An engine silencer, 110 mm in diameter and 380 mm long, lies crosswise under a plastic hood that should stay below 85 °C. The silencer's axis is 85 mm from an upright 2 mm steel bulkhead and parallel to it, and the hood's skin is roughly 125 mm above the silencer's top. Something fixed to the bulkhead must keep the silencer's direct heat off the hood and let the cooling air pass. It sees engine vibration and occasional damp. Thirty a year.

Most of the heat that reaches the hood directly is radiation, so a plain roof between the two, with air on both sides of it, stops most of it. I bend it from 2 mm S235, the same sheet as the bulkhead, so the two weld together easily and are zinc-plated as one.

The roof is 400 mm wide and reaches 155 mm from the bulkhead, so it covers the silencer with 10 mm to spare at each end and 15 mm beyond its far side. It lies 20 mm above the silencer, which leaves about 100 mm of air up to the hood.

A 30 mm flange along the bulkhead takes the weld. It is turned upward, which puts its upper weld above the roof, away from the silencer. The far edge is free, and without ribs the roof would shake: a 2 mm sheet that reaches out 155 mm swings at about 70 Hz on a rigid root, and at less on the thin bulkhead, while the engine's 3,600 rpm are 60 Hz. So three upright ribs of 2 mm sheet, 25 mm high, are welded on top from the flange to the far edge: one at each end and one in the middle. About 75 mm of air is left above them. On a rigid root they lift the roof's own frequency above 150 Hz. The bulkhead still gives, and can let the stiff roof rock as a whole, so both are to be watched on the first machine through all engine speeds. If they shake, the bulkhead needs stiffeners of its own.

The hood's temperature is still to be measured on the first machine, above the roof and also behind its far edge and beside both ends: from about 20 mm behind the edge, the hood still sees the silencer's flank at a slant, and from about 10 mm outside each end it sees the silencer's end face.

The part in FreeCAD (millimetres):

```python
"""Heat shield. A roof over the silencer, under the plastic hood.

Origin: on the bulkhead's face, midway along the silencer, at ground level. The silencer's axis is at y = 85, z = 745.
"""

import math

import FreeCAD as App
import Part
from FreeCAD import Vector

PANEL_R = 2
BULKHEAD_T = 2
SHIELD_W, SHIELD_L, SHIELD_Z, SHIELD_FLANGE = 400, 155, 820, 30
SHIELD_RIB_H = 25  # three ribs keep the roof from swinging with the engine


def bend(x, y, z, r):
    """A quarter circle about (y, z), from its low y side to its low z side."""
    d = r * math.sqrt(0.5)
    return Part.Arc(Vector(x, y - r, z), Vector(x, y - d, z - d), Vector(x, y, z - r)).toShape()


def folded(x, t, r):
    """The section of the bent sheet: t is its thickness, r is the inside radius."""
    outer = r + t
    y, z = outer, SHIELD_Z + outer
    flange_top = SHIELD_Z + SHIELD_FLANGE
    near = bend(x, y, z, outer)
    far = bend(x, y, z, r)
    flange = Part.makePolygon([Vector(x, t, z), Vector(x, t, flange_top), Vector(x, 0, flange_top), Vector(x, 0, z)])
    roof = Part.makePolygon([Vector(x, y, SHIELD_Z), Vector(x, SHIELD_L, SHIELD_Z), Vector(x, SHIELD_L, SHIELD_Z + t), Vector(x, y, SHIELD_Z + t)])
    return Part.Face(Part.Wire(flange.Edges + [near] + roof.Edges + [far]))


section = folded(-SHIELD_W / 2, BULKHEAD_T, PANEL_R)
top, snipe, rib_x = SHIELD_Z + BULKHEAD_T, 2 * PANEL_R, (SHIELD_W - BULKHEAD_T) / 2  # the snipe clears the bend
rib_points = [(BULKHEAD_T, top + snipe), (BULKHEAD_T + snipe, top), (SHIELD_L, top), (SHIELD_L, top + SHIELD_RIB_H), (BULKHEAD_T, top + SHIELD_RIB_H)]
rib_profile = Part.makePolygon([Vector(-BULKHEAD_T / 2, y, z) for y, z in rib_points + rib_points[:1]])
rib = Part.Face(rib_profile).extrude(Vector(BULKHEAD_T, 0, 0))

shield = section.extrude(Vector(SHIELD_W, 0, 0))
shield = shield.multiFuse([rib.translated(Vector(x, 0, 0)) for x in (-rib_x, 0, rib_x)]).removeSplitter()

result = shield
Part.show(result)
```
